A dispenser's heads hang on a plate in front of a fixed cover, while the saddle that lifts them runs behind it. I need the link that goes round the cover's right side.

Datum: x right from the cover's middle, y back from the machine's front, heights from the bench with the slide at zero. The saddle's side face is at x 55, y 409 to 419, with M4 threads at y 414, heights 393, 414 and 435. The head plate's rear face is at y 365; it ends at x 65 and at height 527, and its M4 screws enter at x 60, heights 474 and 518. The cover's side is at x 51.6, and its screw heads reach 53.3.

The link takes half of 53 N, acting at y 318. It travels 80 mm up and down in dry air. Make 100 a year.

Half the load is 27 N, and it acts 96 mm ahead of the saddle's screws, which makes 2.6 N m. Over the 42 mm between the outer screws that is about 62 N, so strength is no issue; stiffness and squareness are.

A flat 6061-T6 plate, 10 × 54 × 144 mm, does both. It lies against the saddle's side and stays 1.7 mm clear of the cover's screw heads. Its front edge is the seat for the head plate, and its outer face ends flush with that plate.

It starts at height 383, below the lowest saddle screw, and rises to 527 to take in both head-plate screws.

The three saddle screws have their heads sunk 4.5 mm, so nothing sticks out of the moving side. The front threads are 12 mm deep and centred in the edge, with 3 mm of metal on each side.

The plate is milled in two set-ups, with the edge holes drilled in a jig.

The part in OpenSCAD (millimetres):

```openscad
// Right cheek.

$fn = 96;

Z_SEAT = 432;
Z_PLATE_T = 10;
RAIL_TOP = 13;
SADDLE_Y = Z_SEAT - RAIL_TOP;
FACE_W = 130;
FACE_Y = 355;
FACE_ZS = [319, 527];
FACE_SCREW_ZS = [474, 518];
CHEEK_X = FACE_W / 2 - Z_PLATE_T;
CHEEK_Z = 383;
CHEEK_SCREW_ZS = [393, 414, 435];

// M4 screws
SCREW = 4;
THREAD = 0.7;
CLEAR = 4.5;
COUNTERBORE = 8;

eps = 0.01;

inner = CHEEK_X;
outer = FACE_W / 2;

// Through hole up from the origin, with a counterbore at its mouth.
module clear_hole(depth, sink) {
    translate([0, 0, -eps]) {
        cylinder(d = CLEAR, h = depth + 2 * eps);
        cylinder(d = COUNTERBORE, h = sink + eps);
    }
}

// Blind hole up from the origin; the core runs three pitches past the thread.
module tapped_hole(depth) {
    translate([0, 0, -eps]) {
        cylinder(d = SCREW, h = depth + eps);
        cylinder(d = SCREW - THREAD, h = depth + 3 * THREAD + eps);
    }
}

difference() {
    translate([inner, FACE_Y + Z_PLATE_T, CHEEK_Z])
        cube([outer - inner, SADDLE_Y - FACE_Y - Z_PLATE_T, FACE_ZS[1] - CHEEK_Z]);

    for (z = CHEEK_SCREW_ZS)
        translate([outer, SADDLE_Y - Z_PLATE_T / 2, z])
            rotate([0, -90, 0])
                clear_hole(Z_PLATE_T, sink = 4.5);

    for (z = FACE_SCREW_ZS)
        translate([(inner + outer) / 2, FACE_Y + Z_PLATE_T, z])
            rotate([-90, 0, 0])
                tapped_hole(12);
}
```
